- Wiring box on top of a hydraulic valve, beside its hot solenoid coil.
- Datum: middle of the valve's top face, 68 x 46 mm; X toward the coil.
- Fixed by M4 screws at (-6, 14.2) and (6, -14.2), which also hold a terminal block 25 x 17 mm, with feet out to Y ±18.5.
- The valve's M5 mounting screws, at X ±20.25 and Y ±15.5 to 16.25, must go in from above with the box fitted.
- Coil: its face is at X 34.3 and its top at Z 9. Two 2.5 mm pins enter at Y ±3.6, Z 5, each in a rubber seal.
- 1/2 NPT conduit from both ends; a fitting screws in 13.5 mm.
- Removable lid on four M3 screws.
- IP65; 120 V; neighbouring valves at 50 mm pitch.
- 100,000 a year.

The box needs stiffness, heat resistance and insulation, and has two deep threads. BMC, a glass-filled thermoset, gives the first three, and moulding forms the threads without machining.

From above, the box is a cross. Its corners are scooped out at 5.25 mm radius, so the M5 screws and their key pass. Walls are 4 mm, which gives the lid's gasket a rim, and the floor is 3 mm. Four brass inserts are moulded in for the lid.

The conduit axis is 24.5 mm up. With a boss radius of 14.5 mm, that clears the coil by 1 mm. Each thread is 15.5 mm long, enough for a fitting's 13.5 mm. The mould opens up and down, the way the walls are drafted, and its halves form the room and the underside; along the entries, the scooped corners would lock it. A slide at each end forms the boss's face, and the entry's tapered core unscrews before the mould opens.

A recess 1.35 mm deep underneath holds a sponge gasket. Another in the coil-side wall takes the pins' seal; the slide at that end forms it and the pins' two holes, which would otherwise lock the mould.

The part in FreeCAD (millimetres):

```python
"""Terminal box."""

import math

import FreeCAD as App
import Part
from FreeCAD import Vector

DRAFT = 0.5
BODY_L, BODY_W, BODY_H = 68, 46, 45
END, AXIS_Z = BODY_L / 2, 22
BOLT_X = 20.25
BOX_SCREWS = [(-6, 14.2), (6, -14.2)]
PIN_Y, PIN_Z = 3.6, 28
BOX_H, WING_L, NECK_W = 36.5, 30, 26.6
BOX_WALL, BOX_FLOOR, POST_INSIDE = 4, 3, 5.7  # the rim carries the lid's gasket all round
SCOOP_Y, SCOOP_R = 15.75, 5.25
LID_SCREW_X, LID_SCREW_Y, POST_R, POST_L, POST_TIP = 30.3, 12.5, 3.5, 15, 4
LID_SCREWS = [(i * LID_SCREW_X, j * LID_SCREW_Y) for i in (-1, 1) for j in (-1, 1)]
BOSS_END, BOSS_BACK, BOSS_R, BOSS_TOP = 47.3, 35, 14.5, 40
LABEL_X, LABEL_L, LABEL_W, LABEL_DEPTH = -39.5, 3.6, 12.6, 0.2
CONDUIT_D = 21.22
CONDUIT_TAPER = 1 / 16
CONDUIT_Z = 24.5
MOUTH_D, MOUTH_DEPTH = 23.2, 2.2
CONDUIT_L, WIRE_WAY_D, WIRE_WAY_TO = 15.5, 18.3, 26.2  # through the wall; a fitting goes in 8.1 by hand and 5.4 more by wrench
LUG_X, LUG_Y, LUG_W, LUG_H = 29.9, -19.8, 6.2, 11
LUG_HOLE_D, LUG_HOLE_DEPTH = 3.6, 8.5
KEY_X, KEY_W = 33.2, 2.6
PIN_HOLE_D, GROMMET_ROOM, GROMMET_SEAT, SUMP_X, SUMP_FLOOR = 4.6, 7.6, 1.7, 27.3, 1.8  # for the grommet round the coil's pins
PAD_L, PAD_W, PAD_R = 26, 43, 3  # gasket under the box
GASKET_SEAT = 1.35
LID_T = 2.5
PLATE_T = 1
SLEEVE_D = 6
BOX_HOLE_D = SLEEVE_D + 0.1
INSERT_D = 4
INSERT_L = 5

X, Z = Vector(1, 0, 0), Vector(0, 0, 1)
TO_YZ = App.Rotation(Vector(1, 1, 1), 120)  # x, y, z become y, z, x


def arc(x, y, r, a, b):
    """Start, middle and end of an arc about (x, y), from angle a to b."""
    return [(x + r * math.cos(math.radians(t)), y + r * math.sin(math.radians(t))) for t in (a, (a + b) / 2, b)]


def closed(pieces, z):
    """The wire through corners (one point) and arcs (three points), with lines between them."""
    pieces = [[Vector(x, y, z) for x, y in piece] for piece in pieces]
    edges = []
    for piece, following in zip(pieces, pieces[1:] + pieces[:1]):
        if len(piece) == 3:
            edges.append(Part.Arc(*piece).toShape())
        if piece[-1].distanceToPoint(following[0]) > 1e-6:
            edges.append(Part.LineSegment(piece[-1], following[0]).toShape())
    return Part.Wire(edges)


def drafted(plan, z0, z1, taper=DRAFT):
    """A solid from the plan at z0 to the same plan, drawn in by the taper, at z1."""
    inset = abs(z1 - z0) * math.tan(math.radians(taper))
    return Part.makeLoft([closed(plan(0), z0), closed(plan(inset), z1)], True, True)


def four_quarters(quarter):
    """The whole outline from its pieces between +x and +y."""
    pieces = []
    for i, j in ((1, 1), (-1, 1), (-1, -1), (1, -1)):
        turn = [[(i * x, j * y) for x, y in piece] for piece in quarter]
        pieces += turn if i * j > 0 else [piece[::-1] for piece in turn[::-1]]
    return pieces


def rounded(length, width, r, x=0):
    i, j = length / 2 - r, width / 2 - r
    return [arc(x + i, j, r, 0, 90), arc(x - i, j, r, 90, 180), arc(x - i, -j, r, 180, 270), arc(x + i, -j, r, 270, 360)]


def slot(between, r, x=0):
    return [arc(x + between / 2, 0, r, -90, 90), arc(x - between / 2, 0, r, 90, 270)]


def box_plan(inset=0):
    """The box from above, or a line inside that: a cross whose corners are scooped out for the mounting screws."""
    y = NECK_W / 2 - 1
    x = BOLT_X + math.sqrt((SCOOP_R + 1) ** 2 - (SCOOP_Y - y) ** 2)
    a = math.degrees(math.atan2(SCOOP_Y - y, BOLT_X - x))
    return four_quarters([
        [(END + 1 - inset, NECK_W / 2 - inset)],
        arc(x, y, 1 - inset, 90, a),
        arc(BOLT_X, SCOOP_Y, SCOOP_R + inset, a - 180, -180),
        arc(WING_L / 2 - 1.2, BODY_W / 2 - 1.2, 1.2 - inset, 0, 90),
    ])


def rim_inside(inset=0):
    post, scoop = POST_INSIDE + inset, SCOOP_R + BOX_WALL + inset
    dx, dy = BOLT_X - LID_SCREW_X, SCOOP_Y - LID_SCREW_Y
    d = math.hypot(dx, dy)
    a = math.degrees(math.atan2(dy, dx))
    at_post = a + math.degrees(math.acos((d ** 2 + post ** 2 - scoop ** 2) / (2 * d * post)))
    at_scoop = a - 180 - math.degrees(math.acos((d ** 2 + scoop ** 2 - post ** 2) / (2 * d * scoop)))
    at_end = 360 - math.degrees(math.acos((END - BOX_WALL - inset - LID_SCREW_X) / post))
    return four_quarters([
        arc(LID_SCREW_X, LID_SCREW_Y, post, at_end, at_post),
        arc(BOLT_X, SCOOP_Y, scoop, at_scoop, -180),
        arc(WING_L / 2 - BOX_WALL - 1.2, BODY_W / 2 - BOX_WALL - 1.2, 1.2 - inset, 0, 90),
    ])


def box_room():
    room = drafted(rim_inside, BOX_H, SUMP_FLOOR)
    return room.cut(Part.makeBox(BODY_L, BODY_W, BOX_FLOOR, Vector(SUMP_X - BODY_L, -BODY_W / 2, 0)))


def key_plan(inset=0):
    return slot(4 - KEY_W, KEY_W / 2 - inset, KEY_X + 2)


def lug_plan(inset=0):
    x0, x1 = LUG_X - LUG_W / 2 + inset, LUG_X + LUG_W / 2 - inset
    y0, y1 = -BODY_W / 2 + inset, -LID_SCREW_Y - inset
    c = 1.5 - (2 - math.sqrt(2)) * inset
    return [[p] for p in ((x0 + c, y0), (x1 - c, y0), (x1, y0 + c), (x1, y1), (x0, y1), (x0, y0 + c))]


def label_plan(inset=0):
    return rounded(LABEL_L - 2 * inset, LABEL_W - 2 * inset, 0.4 - inset, LABEL_X)


def grommet_plan(inset=0):
    return slot(2 * PIN_Y, GROMMET_ROOM / 2 - inset)


def boss_top_plan(inset=0):
    w, h = (NECK_W + 0.2) / 2, BOSS_TOP - CONDUIT_Z
    return [[(-w + inset, 0)], [(w - inset, 0)], arc(w - 0.8, h - 0.8, 0.8 - inset, 0, 90), arc(-w + 0.8, h - 0.8, 0.8 - inset, 90, 180)]


def conduit_boss():
    length = BOSS_END - END
    barrel = Part.makeCone(BOSS_R, BOSS_R - length * math.tan(math.radians(DRAFT)), length, Vector(END, 0, CONDUIT_Z), X)
    barrel = barrel.makeFillet(0.5, [e for e in barrel.Edges if e.BoundBox.XMin > BOSS_END - 0.01])
    top = drafted(boss_top_plan, 0, length)
    top = top.transformed(App.Placement(Vector(END, 0, CONDUIT_Z), TO_YZ).toMatrix())
    top = top.makeFillet(0.5, [e for e in top.Edges if e.CenterOfMass.x > BOSS_END - 0.01 and e.CenterOfMass.z > CONDUIT_Z + 1])
    # room for the lid
    outline = [(END, BOX_H), (BOSS_BACK, BOX_H), (BOSS_BACK + 0.1, BOSS_TOP + 1), (END, BOSS_TOP + 1), (END, BOX_H)]
    lid_room = Part.Face(Part.makePolygon([Vector(x, -BOSS_R, z) for x, z in outline])).extrude(Vector(0, 2 * BOSS_R, 0))
    return barrel.fuse(top).removeSplitter().cut(lid_room)


def conduit_r(depth):
    return (CONDUIT_D - CONDUIT_TAPER * depth) / 2


def conduit_entry():
    seat = BOSS_END - MOUTH_DEPTH
    inner = seat - CONDUIT_L
    return [
        Part.makeCylinder(WIRE_WAY_D / 2, inner - WIRE_WAY_TO, Vector(WIRE_WAY_TO, 0, CONDUIT_Z), X),
        Part.makeCone(conduit_r(CONDUIT_L), conduit_r(0), CONDUIT_L, Vector(inner, 0, CONDUIT_Z), X),
        Part.makeCone(MOUTH_D / 2 - 0.1, MOUTH_D / 2, MOUTH_DEPTH, Vector(seat, 0, CONDUIT_Z), X),
    ]


box = drafted(box_plan, BOX_H, 0)
box = box.common(Part.makeBox(BODY_L, 2 * BODY_W, BOX_H, Vector(-END, -BODY_W, 0)))
added = [drafted(lug_plan, LUG_H, 0)]
removed = []

# over the lug the wall leans in, like its post
wall = [(-NECK_W / 2 - 0.4, LUG_H), (-LID_SCREW_Y, LUG_H), (-LID_SCREW_Y, BOX_H), (-NECK_W / 2 - 0.1, BOX_H), (-NECK_W / 2 - 0.4, LUG_H)]
wall = Part.Face(Part.makePolygon([Vector(END, y, z) for y, z in wall]))
added.append(wall.extrude(Vector(LUG_X - LUG_W / 2 - END, 0, 0)))

for x, y in LID_SCREWS:
    long = x > 0 > y  # this post runs down to the lug
    high, foot, head = (BOX_H - LUG_H, POST_R + 0.1, POST_R - 0.15) if long else (POST_L, POST_R - 0.2, POST_R - 0.05)
    added.append(Part.makeCone(foot, head, high, Vector(x, y, BOX_H - high)))
    removed.append(Part.makeCylinder(INSERT_D / 2, INSERT_L, Vector(x, y, BOX_H - INSERT_L)))
    if not long:
        added.append(Part.makeCone(0.3, foot, POST_TIP, Vector(x, y, BOX_H - high - POST_TIP)))
removed.append(Part.makeCone(LUG_HOLE_D / 2 - 0.1, LUG_HOLE_D / 2, LUG_HOLE_DEPTH, Vector(LUG_X, LUG_Y, LUG_H - LUG_HOLE_DEPTH)))

boss = conduit_boss()
for angle in (0, 180):
    added.append(boss.rotated(Vector(), Z, angle))
    removed += [piece.rotated(Vector(), Z, angle) for piece in conduit_entry()]

# panel for the thread's mark
removed.append(drafted(label_plan, BOSS_TOP - LABEL_DEPTH, BOSS_TOP, -15))
# key for lid and nameplate
added.append(drafted(key_plan, BOX_H, BOX_H + LID_T + PLATE_T - 0.2, 1))

removed.append(box_room())
removed.append(Part.Face(closed(rounded(PAD_L + 0.2, PAD_W + 0.2, PAD_R), 0)).extrude(Vector(0, 0, GASKET_SEAT)))
for x, y in BOX_SCREWS:
    removed.append(Part.makeCylinder(BOX_HOLE_D / 2, BOX_FLOOR, Vector(x, y, 0)))

pins_z = AXIS_Z + PIN_Z - BODY_H
seat = drafted(grommet_plan, 0, -GROMMET_SEAT, 1)
removed.append(seat.transformed(App.Placement(Vector(END, 0, pins_z), TO_YZ).toMatrix()))
for y in (-PIN_Y, PIN_Y):
    removed.append(Part.makeCylinder(PIN_HOLE_D / 2, BOX_WALL + 1, Vector(END - BOX_WALL - 1, y, pins_z), X))

box = box.multiFuse(added).removeSplitter()
for piece in removed:
    box = box.cut(piece)

result = box.removeSplitter()
Part.show(result)
```
